- One of six sliding jaws that close on a nut in a squeeze wrench; four of this kind per tool, 200,000 a year.
- Datum: gripping face x = 0 with the tool open, x outward, z = 0 at mid-thickness of the cam ring. The nut's centre is at x = −10.15.
- The jaw slides 4.4 mm inward. Its neighbours stand at 60° and close equally.
- Cam ring: 3.9 mm thick, inner edge at x = 3.05.
- Plates: front z = 2.05 to 3.55, rear z = −2.05 to −4.55. Their guides are 4.65 mm wide and end at x = 12.75; up to x = 2.7 they are 7 mm wide.
- A 3 mm drive pin at x = 10.25 crosses the ring and enters from behind. It has a 3.15 mm knurl, 2 mm long, and its tip reaches z = 3.9.
- Load: 6.5 N m about the nut's centre, about 1.7 kN outward; oily nuts.

Fully closed, the face stands 5.75 mm from the nut's centre. A hexagon's flat is 6.64 mm wide there, so a 6.5 mm face clears both neighbours.

The body is a U with a 4.1 mm slot for the ring, which holds the pin on both sides. Its bridge is 2.4 mm thick and stays clear of the ring's inner edge. The arms are 4.5 mm wide and slide in the guides; 1.4 mm flanges outside both plates keep the jaw in. A notch 3.5 mm wide leaves two 1.5 mm lands, so the nut bears toward its corners, where the lever is longest.

I mould it from 420 stainless powder and harden it, since machining this shape 200,000 times would cost far more. The pin hole, 3.05 mm, is blind and leaves 0.8 mm of metal in front. The arm's wall beside it is only 0.73 mm. That is the weak spot, and the guide's width allows no more.

CAD program (FreeCAD, mm):

```python
"""Tapered jaw."""

import FreeCAD as App
import Part
from FreeCAD import Vector

plate_t = 2.5
inner_t = 3.9
play = 0.1
gap = inner_t + 2 * play
face_z = gap / 2 + plate_t
open_r = 10.15
jaw_w = 6.5
arm_w = 4.5
bridge = 2.4
flange_t, flange_play = 1.4, 0.15
root_r = 0.5
notch_w, notch_depth = 3.5, 1.2
pin_hole = 3.05
pin_lead = 0.25
blind_hole_top = 4.3
pin_r = 20.4
tail, tail_r = 2.3, 1.5  # the guides' round corners keep the plates from cracking
recess_depth = 1
floor_z = face_z - recess_depth
arm_front = floor_z + flange_play
jaw_front, jaw_back = arm_front + flange_t, -face_z - flange_play - flange_t
BEYOND = 80


def arm_edges(shape, x):
    """The upright edges at x, on the sides of the arm."""
    return [
        e for e in shape.Edges
        if abs(e.BoundBox.ZLength) > 0.1
        and all(abs(v.X - x) < 1e-4 and abs(abs(v.Y) - arm_w / 2) < 1e-4 for v in e.Vertexes)
    ]


def prism(points, z, height):
    corners = [Vector(x, y, z) for x, y in points]
    return Part.Face(Part.makePolygon(corners + corners[:1])).extrude(Vector(0, 0, height))


def jaw_body(reach):
    """A U that straddles the cam ring, with a flange behind the rear plate. X runs outward from the gripping face."""
    height = arm_front - jaw_back
    arm = Part.makeBox(reach + tail, arm_w, height, Vector(0, -arm_w / 2, jaw_back))
    arm = arm.makeFillet(tail_r, arm_edges(arm, reach + tail))
    tee = Part.makeBox(bridge, jaw_w, height, Vector(0, -jaw_w / 2, jaw_back))
    tee = tee.fuse(arm).removeSplitter()
    tee = tee.makeFillet(root_r, arm_edges(tee, bridge))

    r = jaw_w / 2
    a, b = Vector(0, -r, jaw_back), Vector(reach, -r, jaw_back)
    c, d = Vector(reach, r, jaw_back), Vector(0, r, jaw_back)
    outline = Part.Wire([
        Part.LineSegment(a, b).toShape(),
        Part.Arc(b, Vector(reach + r, 0, jaw_back), c).toShape(),
        Part.LineSegment(c, d).toShape(),
        Part.LineSegment(d, a).toShape(),
    ])
    flange = Part.Face(outline).extrude(Vector(0, 0, flange_t))

    slot = Part.makeBox(BEYOND, 2 * jaw_w, gap, Vector(bridge, -jaw_w, -gap / 2))
    slot = slot.makeFillet(
        root_r, [e for e in slot.Edges if abs(e.Vertexes[0].Y - e.Vertexes[1].Y) > jaw_w]
    )
    return tee.fuse(flange).cut(slot)


reach = pin_r - open_r
front_flange = prism(
    [(0, -jaw_w / 2), (reach + tail, -arm_w / 2), (reach + tail, arm_w / 2), (0, jaw_w / 2)],
    arm_front,
    jaw_front - arm_front,
)
front_flange = front_flange.makeFillet(root_r, arm_edges(front_flange, reach + tail))
notch = prism([(0, -notch_w / 2), (notch_depth, 0), (0, notch_w / 2)], jaw_back, -2 * jaw_back)
pin_base = Vector(reach, 0, jaw_back)
hole = Part.makeCylinder(pin_hole / 2, blind_hole_top - jaw_back, pin_base)
lead = Part.makeCone(pin_hole / 2 + pin_lead, pin_hole / 2, pin_lead, pin_base)
jaw = jaw_body(reach).fuse(front_flange).cut(notch).cut(hole).cut(lead).removeSplitter()

result = jaw
Part.show(result)
```
